This block joins a welding head's focus slide to the plate on which the head is leaned, 6 degrees each way. Twelve a year.

All positions are from the pivot: x forward, z up. The plate is 12 thick and upright, and its front edge is at x = 48. M5 x 25 screws come through it at the pivot and, in arc slots, at (35, –5) and (16, 29).

The slide's back is a flat face at x = 72, square to the plate, 90 wide, from z = –43 to 91. Its middle lies 22.5 from the plate's face. It has M5 threads 12 deep, 29 to each side of that middle, at z = 3 and 53.

Behind, at x = –12, stands a fixed post on the block's side of the plate, from z = –33 to 97. The block must never touch it. Slide and head weigh 4.2 kg, centred 144 in front of the pivot. The angle must hold while the head travels.

Two faces at right angles have to stay square under the head's weight, so I mill the block in one piece from 6061, as a web and a flange. It is tumbled and anodised.

The 15 mm web lies on the plate and takes the 13 mm of each M5 screw. The head's moment is 4.2 x 9.81 x 0.144 = 6 N m. At about 5 kN preload and 0.15 friction, the two arc screws, some 34 mm out, hold about 50.

The flange is 14 mm thick, 74 wide and 87 high. Its screw heads are sunk 5 mm, in counterbores that miss the web by 1.75.

The web starts at x = –9. Above z = 15 it steps back to –3, because its top corner, 72 mm up, swings 7.5 mm at full lean. So relieved, it clears the post by 1.5 mm. Without the step it would hit.

The model, in build123d:

```python
"""Tilt block. The pivot is at x = 60, z = 57, and y = 0 is the middle of the slide."""

from build123d import *

LEFT = (-1, 0, 0)
FRONT = (0, -1, 0)
CUT = Mode.SUBTRACT


def grid(xs, ys):
    return [(x, y) for x in xs for y in ys]


def pair(half, middle=0):
    return (middle - half, middle + half)


CLEARANCE = {3: 3.4, 4: 4.5, 5: 5.5, 6: 6.6, 8: 9, 10: 11}
COUNTERBORE = {4: 8, 5: 9.5, 6: 11, 8: 14, 10: 17}
beam_y = 140
shuttle_origin = (857, 305, 1426)
tube_thick = 7
tube_skin = 1
anvil_nose = tube_thick / 2
seam_y = beam_y + anvil_nose - tube_skin
head_plate_thick = 15
post_y = (-185, -80)
tilt_pivot = (60, 57)
tilt_screws = [(95, 52), (76, 86)]
tilt_x, tilt_z, tilt_half, focus_base_screws = (51, 118, 132), (42, 129), 37, grid(pair(29), (60, 110))
tilt_relief = (57, 72)  # above this corner the web stands back, and clears the post at full lean
head_y = seam_y - shuttle_origin[1]


def on_x(x, points):
    return [(x, y, z) for y, z in points]


def on_y(y, points):
    return [(x, y, z) for x, z in points]


def block(xs, ys, zs, mode=Mode.ADD):
    with Locations((min(xs), min(ys), min(zs))):
        Box(abs(xs[1] - xs[0]), abs(ys[1] - ys[0]), abs(zs[1] - zs[0]), align=Align.MIN, mode=mode)


def boss(points, face, d, length, mode=Mode.ADD):
    with Locations(*[Plane(point, z_dir=face) for point in points]):
        Cylinder(d / 2, length, align=(Align.CENTER, Align.CENTER, Align.MIN), mode=mode)


def drill(points, face, d, depth):
    boss(points, -Vector(face), d, depth, CUT)


def counterbore(points, face, size, sink, depth):
    drill(points, face, CLEARANCE[size], depth)
    drill(points, face, COUNTERBORE[size], sink)


web = post_y[0] - head_y
with BuildPart() as part:
    block(tilt_x[:2], (web, web + head_plate_thick), tilt_z)
    block((tilt_x[0], tilt_relief[0]), (web, web + head_plate_thick), (tilt_relief[1], tilt_z[1]), CUT)
    block(tilt_x[1:], pair(tilt_half), tilt_z)
    drill(on_y(web, [tilt_pivot] + tilt_screws), FRONT, 5, head_plate_thick)
    counterbore(on_x(tilt_x[1], focus_base_screws), LEFT, 5, 5, tilt_x[2] - tilt_x[1])

result = part.part
```
